- A deep, dark "eye" in the left of a sweeper's face that holds an ultrasonic sensor looking straight ahead.
- Datum: the sensor's seat, on its axis, 135 mm left of the machine's middle.
- Sensor: M30 thread, with a head 48 mm across and 5 mm thick in front of the seat and a lock nut behind. Its sound must leave freely.
- Face: a 4 mm plastic shell with a hole that looks 82 mm round from the front. Its outer surface crosses the axis 36 mm ahead of the seat. It is curved to 760 mm radius about the machine's middle and leans back 11 degrees.
- The cup goes in from behind, and its front edge ends flush with the face.
- Rain and hose splashes.
- 200 a year.

The face is curved and leans back, while the sensor looks straight ahead. So the cup's front edge and its fixing flange are both skewed, three-dimensional curves. At 200 a year a mould with such a parting line doesn't pay; sintered PA12, dyed black, takes the shape as drawn.

The floor is 3 mm thick with a 30.5 mm hole, and the nut clamps the sensor against it. Inside, the cup is 54 mm wide at the floor, just clear of the sensor's head. It flares to 78.4 mm at 24 mm depth, which keeps the walls away from the sound.

Outside it is 81.4 mm across, 0.3 mm clear of the hole all round. A 2.8 mm flange reaches about 9 mm past the hole and follows the back of the shell at 0.2 mm, the room for the glue. Bonded all round, it also keeps water out there. The sensor's own hole is 0.5 mm wider than the thread, and a head on the bare floor would let water through. So a flat rubber ring, 31 mm inside, 46 mm outside and 1 mm thick, lies under the head, and the nut squeezes it against the floor. It moves the sensor forward by 1 mm at most, to where the cup is already wider.

The model, in CadQuery:

```python
"""Left eye cup, drawn in its place on the machine.

The origin lies on the floor under the middle of the rear axle; the nose points to -y, +x is the machine's left and z is up.
The sensor's seat, the datum, is at (EYE_X, EYE_FLOOR, EYE_Z).
"""

import cadquery as cq

GLUE_GAP = 0.2
FAR = 1500  # a cut that runs right through
FACE = dict(y=-964, z=367, r=760, lean=11)
SHELL_T = 4
EYE_X, EYE_Z, EYE_D, EYE_FLOOR = 135, 455, 82, -899
SEAT = (EYE_X, EYE_FLOOR, EYE_Z)


def skin(inset=0):
    """The crowned face of the white body as a solid, that far inside its outer face."""
    return (
        cq.Workplane("XY")
        .center(0, FACE["r"])
        .circle(FACE["r"] - inset)
        .extrude(FAR, both=True)
        .rotate((0, 0, 0), (1, 0, 0), -FACE["lean"])
        .translate((0, FACE["y"], FACE["z"]))
    )


def turned(corners):
    """A solid turned about the eye's axis, from corners (diameter, height in front of the seat)."""
    return (
        cq.Workplane("XY", origin=SEAT)
        .polyline([(d / 2, -h) for d, h in corners])
        .close()
        .revolve(360, (0, 0), (0, 1))
    )


radius = EYE_D / 2 - 0.3

# the flange that is bonded behind the face
flange = (
    cq.Workplane("XZ", origin=SEAT)
    .circle(radius + 9)
    .extrude(80)
    .intersect(skin(SHELL_T + GLUE_GAP))
    .cut(skin(SHELL_T + 3))
)

cup = (
    flange
    .union(turned([(0, -3), (58, -3), (2 * radius, 13), (2 * radius, 60), (0, 60)]))
    .cut(turned([(0, 0), (54, 0), (2 * radius - 3, 24), (2 * radius - 3, 70), (0, 70)]))
    .intersect(skin())
)

# sealed by a flat rubber ring under the sensor's head
cup = cup.cut(cq.Workplane("XZ", origin=SEAT).circle(30.5 / 2).extrude(FAR, both=True))

result = cup
```
